A robot's load-bearing frame is a 4 mm steel plate inside its back cover. The hanger that carries the robot is bolted on outside the cover. Four of these pieces bridge the distance, so that the bolts never squeeze the cover.

From the frame's rear face, outward:

- The frame has a 16.6 mm hole at each place. Nothing may stand out of its front face, because another part lies flat there.
- The cover's outer face is at 14.6 mm, with a rubber grommet round the piece that ends at 16.6 mm. The grommet suits a body 24 mm across.
- The hanger plate is 5 mm thick and is held by an M10 × 20 bolt with a 2 mm washer.
- Load on each: 160 N across and 320 N of pull.
- Damp mine air. 400 a year.

The hanger plate must bear on steel and clear the grommet, so the body is 17 mm high, 0.4 mm more than the grommet's end. At 24 mm across it fills the grommet and leaves 7 mm of wall round the M10 thread.

A 16 mm spigot drops into the frame's hole and places the piece for welding. It is 3.5 mm long, so it ends 0.5 mm short of the front face and the part there still lies flat. S235 welds readily to the frame and is ample for 320 N. Bare, it would rust in the damp air, so frame and pieces are painted together after tapping, with the threads plugged and the outer ends masked; the bare ends are greased when the hanger goes on.

It is a plain turned piece. The bore runs right through, and is drilled and tapped only after welding, so that all four threads line up with the hanger whatever the heat has moved. Of the 20 mm bolt, 13 mm engages, which is 1.3 times its diameter. The outer end and the spigot have 0.5 mm chamfers.

CAD program (build123d, mm):

```python
"""Hanger boss."""

from build123d import *

LEAD_IN = 0.5
FRAME_T = 4
HANGER_BOSS_D, HANGER_BOSS_H, HANGER_SPIGOT = 24, 17, 16


def outline(corners, inset=0):
    """A polygon whose corners (x, y, radius) are rounded, drawn inward by inset."""
    turning = sum(a[0] * b[1] - a[1] * b[0] for a, b in zip(corners, [*corners[1:], corners[0]]))
    with BuildSketch() as sketch:
        Polygon(*[c[:2] for c in corners[::1 if turning > 0 else -1]], align=None)
        for x, y, *radius in corners:
            if any(radius):
                fillet(sketch.vertices().sort_by_distance((x, y))[0], radius[0])
        if inset:
            offset(amount=-inset, kind=Kind.INTERSECTION)
    return sketch.sketch


def spun(section, plane=Plane.XY, mode=Mode.ADD):
    """Revolves a half section of corners (r, z, radius) about the plane's normal."""
    revolve(plane.location * (Plane.XZ * outline(section)), Axis(plane.origin, plane.z_dir), mode=mode)


def stepped(*lengths):
    """One side of a half section, from lengths (diameter, from z, to z, chamfer at from, chamfer at to); a bore's chamfers are negative."""
    corners = []
    for d, a, b, *breaks in lengths:
        (first, last), way = (*breaks, 0, 0)[:2], 1 if b > a else -1
        corners += [(d / 2 - first, a), (d / 2, a + way * abs(first))] if first else [(d / 2, a)]
        corners += [(d / 2, b - way * abs(last)), (d / 2 - last, b)] if last else [(d / 2, b)]
    return corners


def hanger_boss_section(thread=10):
    return stepped((HANGER_SPIGOT, 0.5 - FRAME_T, 0, LEAD_IN), (HANGER_BOSS_D, 0, HANGER_BOSS_H, 0, LEAD_IN)) + stepped((thread, HANGER_BOSS_H, 0.5 - FRAME_T))


with BuildPart() as boss:
    spun(hanger_boss_section())

result = boss.part
```
